Water at 10 bar test pressure must be shut into a channel milled in the underside of a 165 x 330 mm block of 6061-T6, by a piece that ends flush with that underside; its seat will be cut to suit. From the block's centre, the channel's passes lie within x = ±47.5 and y = ±152, parted by solid lands 11 mm wide along x = 0 and ±26.5; its middle front turn has a 21 mm radius about (0, −131), and two plenums reach x = ±52, with noses of 4.5 mm radius centred on (±47.5, −135.5). Keep clear of port drillings at x = ±47.5, which run from the front face at y = −165 to y = −151, of their 7 mm bores, 4.5 mm above the underside, and of M6 holes at x = ±62, y = −149, −92, −35, 26, 83 and 140; the yearly need is 500.

The cover has to hold 1 MPa without bulging, so it is stir-welded along the three lands as well as round its rim. The same alloy as the block, 6061-T6, suits that weld.

The widest span is over a plenum, from the land's centreline at 26.5 mm to the rim at 57.5: 31 mm. At 2.2 mm thick the stress is 0.5 x 1 x (31/2.2)² = 99 MPa, against about 130 MPa of yield in the weld. At 1.5 mm it would be 214 MPa.

It starts as 3 mm sheet, laser cut oversize and edge-milled. A 0.8 mm skim after welding takes off the tool's track and leaves it flush.

The rim lies at least 5.5 mm outside the water, half the width of an 11 mm tool shoulder. It widens round the plenums, narrows again before the screws at y = −92, and steps back behind the port drillings, with a tongue over the middle turn. Rounded corners let the tool run on without stopping, and the edge clears its seat by 0.1 mm.

CAD program (build123d, mm):

```python
"""Channel cover."""

from build123d import *

SHEET_T, SKIM = 3, 0.8  # the skim takes off the shoulder's track and up to 0.6 of bow
COVER_T = SHEET_T - SKIM
SHOULDER_D = 3 * SHEET_T + 2
LEDGE, LAND_W = SHOULDER_D / 2, SHOULDER_D  # under the cover's rim, and between two passes
COVER_GAP = 0.1
PASSES = 4
PASS_W = 15.5
PASS_PITCH = PASS_W + LAND_W
FIELD_W, FIELD_L = PASSES * PASS_PITCH - LAND_W, 304
PORT_X = 47.5
PLENUM_R = 4.5
PLENUM_NOSE = -135.5
SEAM_R = PLENUM_R + LEDGE
SEAM_X, SEAM_Y = FIELD_W / 2 + LEDGE, FIELD_L / 2 + LEDGE
WING_X, WING_Y, WING_END, WING_ROOT = PORT_X + SEAM_R, PLENUM_NOSE - SEAM_R, -120, -108
TONGUE_ROOT, TONGUE_TIP = 24, 12
HALF_SEAM = [(SEAM_X, SEAM_Y), (SEAM_X, WING_ROOT), (WING_X, WING_END), (WING_X, WING_Y), (TONGUE_ROOT, WING_Y), (TONGUE_TIP, -SEAM_Y)]
SEAM = [(-x, y) for x, y in HALF_SEAM] + HALF_SEAM[::-1]


def seam_outline():
    with BuildSketch() as outline:
        Polygon(*SEAM, align=None)
        fillet(outline.vertices(), SEAM_R)
    return outline.sketch


with BuildPart() as cover:
    with BuildSketch():
        add(seam_outline())
        offset(amount=-COVER_GAP)
    extrude(amount=COVER_T)

result = cover.part
```
